A 100 kg drone lands vertically on four fixed legs, 240 a year. Each bolts up under a belly that is 343 mm above the ground at the centre plane and rises 2° outward. Inside are M6 threads in two beams, 44 mm apart along the aircraft, at 20 and 52 mm from the centre plane. The foot should stand at least 280 mm out, so that the drone doesn't tip, and it ends in a closed rubber shoe. If two legs touch first at 1 m/s, each must take up 25 J without a permanent bend. The legs live outdoors, on grass, gravel and decks.

The leg has to be its own spring, as a damper would add mass and wear. A flat blade does this, cut by laser from 8 mm 7075-T6 plate, bent once and painted.

The root is flat for its four screws, then bends down by 57° on an inside radius of 48 mm. That is six times the thickness, still tight for this hard alloy in its T6 state, so the blade is bent freshly quenched and then aged to T6. The 385 mm blade puts the foot about 333 mm out. It tapers from 68 to 54 mm, since bending fades toward the foot.

Its vertical stiffness is about 19 N/mm, so 25 J makes a push of √(2 × 19,300 × 25) ≈ 980 N. The weakest section is at the outer screws, where two 6.6 mm holes leave 585 mm³. With a lever of 281 mm that gives 470 MPa, just under the yield of about 500. The tip's corners have a 10 mm radius, so they don't cut the shoe.

CAD program (OpenSCAD, mm):

```openscad
// Leg.

$fn = 96;

LEG_PITCH = 44;  // each leg is bolted to two beams, so that it bears a push along the aircraft
LEG_TIP_R = 10;  // a leg's corners inside its rubber shoe
LEG_T = 8;
LEG_WS = [68, 54];
LEG_BEND_R = 48;
LEG_FLAT = [4, 71];
LEG_L = 385;
LEG_BEND = 57;
LEG_SCREW_YS = [20, 52];
LEG_SCREW_D = 6.6;
eps = 0.01;

module flat() {
    translate([-LEG_WS[0] / 2, LEG_FLAT[0], -LEG_T])
        cube([LEG_WS[0], LEG_FLAT[1] - LEG_FLAT[0] + eps, LEG_T]);
}

// The bend turns about the x axis, down from the top.
module bend() {
    rotate([0, -90, 0])
        rotate_extrude(angle = LEG_BEND, $fn = 180)
            translate([LEG_BEND_R, -LEG_WS[0] / 2])
                square([LEG_T, LEG_WS[0]]);
}

// The blade tapers to its tip, where its corners are round.
module blade_outline() {
    hull() {
        translate([-LEG_WS[0] / 2, -eps])
            square([LEG_WS[0], eps]);
        offset(r = LEG_TIP_R)
            offset(delta = -LEG_TIP_R)
                polygon([
                    [-LEG_WS[0] / 2, 0],
                    [LEG_WS[0] / 2, 0],
                    [LEG_WS[1] / 2, LEG_L],
                    [-LEG_WS[1] / 2, LEG_L]
                ]);
    }
}

module leg() {
    difference() {
        union() {
            flat();
            translate([0, LEG_FLAT[1], -LEG_T - LEG_BEND_R]) {
                bend();
                rotate([-LEG_BEND, 0, 0])
                    translate([0, 0, LEG_BEND_R])  // where the bend ends, on the underside
                        linear_extrude(LEG_T)
                            blade_outline();
            }
        }
        for (s = [-1, 1], y = LEG_SCREW_YS)
            translate([s * LEG_PITCH / 2, y, -LEG_T - eps])
                cylinder(d = LEG_SCREW_D, h = LEG_T + 2 * eps);
    }
}

leg();
```
